Robot finger, first bone: 80 a year, four to a hand. The origin is the knuckle's hinge, z runs along the finger, and −y is the pad side.

- **Knuckle:** 2 mm pin along x, two 2 × 6 × 3 bearings with outer faces at x = ±8. The block between them is 7.4 mm wide with an 11 mm hub. Swing −15° to 90°.
- **Next joint, at z = 41:** same bearings, outer faces at ±7. The next bone's tongue is 5.4 mm wide with a 9.2 mm hub; its stop face, behind the hinge, slopes 2° from square toward the fingertip. It bends 0 to 100° and must not go back past straight.
- **Return springs, as fitted:** 4.5 × 26.5 mm for the knuckle, its cord 6 mm from the pin on the back; 3 × 15 mm for the next joint, cord at 4 mm. Both must be changeable with the finger assembled.
- **Cords, 0.8 mm:** two knuckle cords end here, one each side. A tendon of up to 76 N passes along the middle and must stay close to the pad side at the far joint. Beside it there, the cord that couples the fingertip to the next bone is tied to this one, and can pull as hard.

The neighbouring finger's centreline is 22 mm away.

Bending runs along the bone, so it is printed solid in PLA lying on its pad, with the layers lengthwise. At 80 a year a mould would not pay, and a broken one can be reprinted.

Both ends are forks. Each bearing seat has a closed 1 mm ring behind it and is open over 120° of its rim, on the pad side at the far joint. A shoulder behind the far joint stops the next bone at straight. It slopes 2° toward the fingertip, as that bone's stop face does, so the two meet flat. A square shoulder would let the bone go 2° too far back, and one that sloped 2° toward the knuckle, 4°.

The root is deeper, reaching 12.5 mm behind the hinge, because the knuckle spring lies there in a 4.8 mm bore that runs out through the back. The second spring's 3.3 mm bore slants 20° and opens in the flank. Both can be reached without dismantling the finger.

The tendon runs in a 2 mm tunnel and behind a 1.5 mm steel pin 12 mm before the far joint, which keeps it from cutting into the plastic. The coupling cord is tied round the same pin, beside the tendon in a 3 mm slot. The knuckle cords end in 2.6 mm knot pockets in the flanks.

The model, in build123d:

```python
"""First link."""

import math
from collections import namedtuple
from functools import cache
from build123d import *

ADD = Mode.ADD
CUT = Mode.SUBTRACT
SIDES = (1, -1)  # thumb side and little-finger side, or back and front
PLAY = 0.3  # between printed faces that move
LEAD_IN = 0.3
TIGHT = 0.05
CHEEK = 1
GUIDE_HOLE = 1.55
CORD_HOLE = 1.4
KNOT = 2.6
Bearing = namedtuple("Bearing", "name bore outside wide race grams")  # race: outside of the inner ring
FINGER_BEARING = Bearing("692ZZ", 2, 6, 3, 3.2, 0.4)
THUMB_BEARING = Bearing("623ZZ", 3, 10, 4, 5.2, 1.6)
Spring = namedtuple("Spring", "piece bead d wire free coils")  # music wire; active coils, with closed ends besides
SHORT_SPRING = Spring("Short spring", "Small bead", 3, 0.3, 20, 20)  # 0.21 N/mm
MIDDLE_SPRING = Spring("Middle spring", "Small bead", 3, 0.35, 18.5, 18)  # 0.46 N/mm
LONG_SPRING = Spring("Long spring", "Large bead", 4.5, 0.5, 36, 26)  # 0.38 N/mm
THUMB_SPRING = Spring("Thumb spring", "Large bead", 4.5, 0.5, 23, 16)  # 0.62 N/mm
Joint = namedtuple("Joint", "bearing span hub groove sweep")  # width over the bearings, hub radius, radius of a cord in its groove, range
KNUCKLE = Joint(FINGER_BEARING, 16, 4.6, 5.2, 90)
MIDDLE_JOINT = Joint(FINGER_BEARING, 14, 4.6, 4, 100)
THUMB_JOINT = Joint(THUMB_BEARING, 20, 7, 5, 80)
THUMB_TIP_JOINT = Joint(FINGER_BEARING, 18, 4.6, 4, 80)
SEAT_OPEN, SLOT = 120, 2.2  # degrees of each bearing that show; the cords' slot
BLOCK_HUB = 5.5
TIP_SPRING_X = -1.5
FIRST_SLOT = 3
TUNNEL_Y, GUIDE_PIN_Y, GUIDE_PIN_BACK = -2.4, -3.7, 12
PAD_START, SCOOP_Y = 11.5, -2.6
HOOD_SPRING_Y, HOOD_SPRING_Z, LINK_SPRING_Y, THUMB_SPRING_Y = 7, 4.5, 2, 1.3
SPRING_SLANT, THUMB_SPRING_SLANT = 20, 17  # the middle joints' springs go in through the flank
SPRING_MOUTH, THUMB_SPRING_MOUTH = 16.5, 19.5  # from their seats to where their bores open
Link = namedtuple("Link", "piece length near far rows")  # rows: z, pad, back, width at the pad, width at the back
FIRST = Link("First link", 41, KNUCKLE, MIDDLE_JOINT, [(-6, -6.5, 12.5, 15, 21.5), (3, -6.5, 12.5, 15, 21.5), (9, -6.5, 12, 15, 20.6), (14, -6.5, 11.4, 14.8, 17.6), (19, -6.5, 10.6, 14.4, 16.4), (28, -6.3, 8.8, 13.8, 15.8), (37, -6, 7.2, 14, 15.2), (47, -6, 6.6, 14, 14.6)])
THUMB_FIRST = Link("Thumb first link", 52, KNUCKLE, THUMB_JOINT, [(-6, -9, 12.5, 15, 20), (4, -9, 12.5, 15.5, 20), (16, -9, 11.5, 16, 19), (30, -9, 9.6, 17.5, 18), (45, -9, 8.6, 20, 20), (60, -9, 8.6, 20, 20)])
THUMB_MIDDLE = Link("Thumb middle link", 28, THUMB_JOINT, THUMB_TIP_JOINT, [(-8, -8.5, 8.2, 20, 20), (6, -8.5, 8.2, 20.5, 20), (19, -7.5, 7.4, 20, 19.5), (34, -6, 6, 18.2, 18.2)])
THUMB_BAND, THUMB_SCOOP_Y, THUMB_CORD_X, THUMB_CORD_Y = 34, -4, 5, -6.2
TIP_CORD_X = 2.7
THUMB_TUNNEL_Y, THUMB_SLOT = -1.2, (12, 26)  # the long tendons keep close to the base axis as far as the slot
THUMB_SCOOP_Z, THUMB_BRIDGE = 5, 5  # where the scoop begins; width of the bridge that both long tendons bear on when the base is bent
THUMB_BACK_SLOTS = ((26, 3), (33, LONG_SPRING.d + PLAY))  # from where, and how wide: the spring's bore opens to the back without a feather edge
OPPOSE_EYE = ((9.6, 4, 5), (4.8, -4.6, 10.4))  # from the flank, beside the base axis, to the scoop
HERE = Location()
X, Y, Z = Vector(1, 0, 0), Vector(0, 1, 0), Vector(0, 0, 1)


def spot(frame, *point):
    return (frame * Pos(*point)).position


def way(frame, direction):
    return spot(frame, direction) - frame.position


def facing(at, direction, x_dir=None):
    return Location(Plane(at, x_dir=x_dir, z_dir=direction))


def block(xs, ys, zs, mode=ADD, at=HERE):
    with Locations(at * Pos(min(xs), min(ys), min(zs))):
        Box(abs(xs[1] - xs[0]), abs(ys[1] - ys[0]), abs(zs[1] - zs[0]), align=Align.MIN, mode=mode)


def peg(a, b, d, mode=ADD, at=HERE):
    run = Vector(b) - Vector(a)
    with Locations(at * facing(a, run)):
        Cylinder(d / 2, run.length, align=(Align.CENTER, Align.CENTER, Align.MIN), mode=mode)


def hole(a, b, d, at=HERE):
    peg(a, b, d, CUT, at)


def lead_in(mouth, inward, d, at=HERE):
    with Locations(at * facing(Vector(mouth) - Vector(inward) * LEAD_IN, inward)):
        Cone(d / 2 + 2 * LEAD_IN, d / 2 - LEAD_IN, 3 * LEAD_IN, align=(Align.CENTER, Align.CENTER, Align.MIN), mode=CUT)


def outline(points, radius=0):
    with BuildSketch(mode=Mode.PRIVATE) as sketch:
        Polygon(*points, align=None)
        if radius:
            fillet(sketch.vertices(), radius)
    return sketch.sketch


def slab(sketch, axis, span, mode=ADD, at=HERE):
    """Extrudes a sketch between two stations of an axis: (y, z) along X, (x, z) along Y, (x, y) along Z."""
    plane = {"x": Plane.YZ, "y": Plane.XZ, "z": Plane.XY}[axis]
    along = {"x": X, "y": Y, "z": Z}[axis]
    extrude(at * Pos(along * min(span)) * plane.location * sketch, amount=abs(span[1] - span[0]), dir=way(at, along), mode=mode)


def bearing_of(angle, radius):
    """(y, z) at an angle from a link's direction toward its pad."""
    return -radius * math.sin(math.radians(angle)), radius * math.cos(math.radians(angle))


def fan(start, end, radius=30):
    return [(0, 0), *(bearing_of(start + (end - start) * k / 6, radius) for k in range(7))]


def tapered(rows, radius=1.8):
    """A link's skin: rounded trapezoids, blended along z."""
    return Solid.make_loft([(Pos(0, 0, z) * outline([(-a / 2, pad), (a / 2, pad), (b / 2, back), (-b / 2, back)], radius)).face().outer_wire() for z, pad, back, a, b in rows])


def gap(joint):
    """Half the room between a fork's cheeks."""
    return joint.span / 2 - joint.bearing.wide - CHEEK


def bearing_seats(joint, window, at=HERE):
    """Each seat is open over the window, and hangs on a closed ring."""
    for side in SIDES:
        slab(outline(fan(window, window + SEAT_OPEN, joint.hub + 0.3)), "x", (side * (gap(joint) + CHEEK), side * 15), CUT, at)
        hole((side * (gap(joint) + CHEEK), 0, 0), (side * 15, 0, 0), joint.bearing.outside - TIGHT, at)
        lead_in((side * joint.span / 2, 0, 0), -side * X, joint.bearing.outside, at)
        hole((side * joint.span / 2, 0, 0), (side * 15, 0, 0), joint.bearing.outside + 2 * LEAD_IN, at)
    hole((-15, 0, 0), (15, 0, 0), joint.bearing.outside - 1.2, at)


def fork_end(link):
    """The far end: two cheeks whose seats are open toward the pad, and a shoulder behind against overextension."""
    joint, at = link.far, Pos(0, 0, link.length)
    closed = 90 + joint.sweep / 2 + 1
    with BuildSketch(mode=Mode.PRIVATE) as swing:
        Polygon(*fan(-88, closed), align=None)  # the shoulder meets the next link's stop face at straight
        Circle(joint.hub, mode=CUT)
    slab(swing.sketch, "x", (-15, 15), CUT, at)
    hole((-gap(joint), 0, 0), (gap(joint), 0, 0), 2 * (joint.hub + PLAY), at)
    bearing_seats(joint, closed - SEAT_OPEN, at)


def tendon_slot(link, wide):
    z = link.length - GUIDE_PIN_BACK
    block((-wide / 2, wide / 2), (-15, TUNNEL_Y + 1), (z - 2.4, link.length), CUT)
    hole((-15, GUIDE_PIN_Y, z), (15, GUIDE_PIN_Y, z), GUIDE_HOLE)


HOOD_SEAT = facing((0, HOOD_SPRING_Y, HOOD_SPRING_Z), Z)


def far_spring(link):
    return THUMB_SPRING if link is THUMB_FIRST else MIDDLE_SPRING if link is FIRST else SHORT_SPRING


def spring_seat(link):
    """Where the far joint's spring sits; z points along the spring, toward the bore's mouth in the link's flank or back."""
    z = link.length - link.far.hub - 2.2
    if link.near is KNUCKLE:
        y, slant = (THUMB_SPRING_Y, THUMB_SPRING_SLANT) if link is THUMB_FIRST else (LINK_SPRING_Y, SPRING_SLANT)
        return Pos(0, y, z) * Rot(0, 180 + slant, 0)
    return facing((0 if link is THUMB_MIDDLE else TIP_SPRING_X, LINK_SPRING_Y, z), (0, link.near.hub + 2 - LINK_SPRING_Y, -z))


def spring_bore(link):
    seat = spring_seat(link)
    hole((0, 0, 0), (0, 0, seat.position.Z + 1), far_spring(link).d + PLAY, seat)
    if link.near is KNUCKLE:  # no feather edge at the flank
        half = (far_spring(link).d + PLAY) / 2
        block((0, 10), (-half, half), (THUMB_SPRING_MOUTH if link is THUMB_FIRST else SPRING_MOUTH, seat.position.Z - 6), CUT, seat)
    hole(spot(seat, 0, 0, 1), spot(seat, 0, 0, -0.6), CORD_HOLE)
    hole(seat.position, return_mouth(link), CORD_HOLE)


def return_mouth(link):
    """Where the far joint's return cord meets its groove."""
    return Vector(spring_seat(link).position.X / 3, link.far.groove, link.length - 1)


def eye(a, b, d):
    """A cord's way between two faces, run out beyond both."""
    beyond = (Vector(b) - Vector(a)).normalized() * 1.5
    hole(Vector(a) - beyond, Vector(b) + beyond, d)


def first_link(link):
    with BuildPart() as part:
        add(tapered(link.rows))
        fork_end(link)
        with BuildSketch(mode=Mode.PRIVATE) as swing:  # the knuckle end: a fork under a hood
            Polygon(*fan(45, 281), align=None)
            Polygon((SCOOP_Y, 0), (SCOOP_Y, PAD_START - 2), (-12, PAD_START + 3), (-12, 0), align=None)
            Circle(KNUCKLE.hub, mode=CUT)
        slab(swing.sketch, "x", (-15, 15), CUT)
        hole((-gap(KNUCKLE), 0, 0), (gap(KNUCKLE), 0, 0), 2 * (BLOCK_HUB + PLAY))
        bearing_seats(KNUCKLE, 45)
        hole((0, 0, 0), (0, 0, link.length), LONG_SPRING.d + PLAY, HOOD_SEAT)  # it runs out as a slot in the back
        hole((0, 0, -HOOD_SPRING_Z), (0, 0, 1), CORD_HOLE, HOOD_SEAT)
        spring_bore(link)
        if link is THUMB_FIRST:  # its cords lie open as far as a band
            slab(outline([(THUMB_SCOOP_Y, THUMB_SCOOP_Z), (THUMB_SCOOP_Y, THUMB_BAND), (-12, THUMB_BAND + 2), (-12, THUMB_SCOOP_Z)]), "x", (-15, 15), CUT)
            block((-THUMB_BRIDGE / 2, THUMB_BRIDGE / 2), (THUMB_SCOOP_Y, SCOOP_Y), (THUMB_SCOOP_Z + PLAY, THUMB_SLOT[0]))
            for x in (0, TIP_CORD_X, THUMB_CORD_X, -THUMB_CORD_X):
                hole((x, THUMB_CORD_Y, THUMB_BAND - 1), (x, THUMB_CORD_Y, link.length), CORD_HOLE)
            hole((0, THUMB_TUNNEL_Y, 4), (0, THUMB_TUNNEL_Y, THUMB_SLOT[0] + 1), SLOT - 0.2)
            slab(outline([(THUMB_TUNNEL_Y + 1.2, THUMB_SLOT[0]), (THUMB_TUNNEL_Y + 1.2, THUMB_SLOT[0] + 3), (THUMB_SCOOP_Y - 0.5, THUMB_SLOT[1]), (THUMB_SCOOP_Y - 0.5, THUMB_SLOT[0])]), "x", (-2, 2), CUT)
            eye(*OPPOSE_EYE, CORD_HOLE)
            for z, wide in THUMB_BACK_SLOTS:
                block((-wide / 2, wide / 2), (HOOD_SPRING_Y, 15), (z, link.length), CUT)
        else:
            hole((0, TUNNEL_Y, 4), (0, TUNNEL_Y, link.length), SLOT - 0.2)
            tendon_slot(link, FIRST_SLOT)
            for side in SIDES:  # the knuckle cords' ends
                hole((side * 5.4, -4.4, PAD_START - 3), (side * 5.4, -2, 19), CORD_HOLE)
                hole((side * 4.6, -2, 19), (side * 12, -2, 19), KNOT)
    return part.part


@cache
def make_first_link():
    return first_link(FIRST)


result = make_first_link()
```
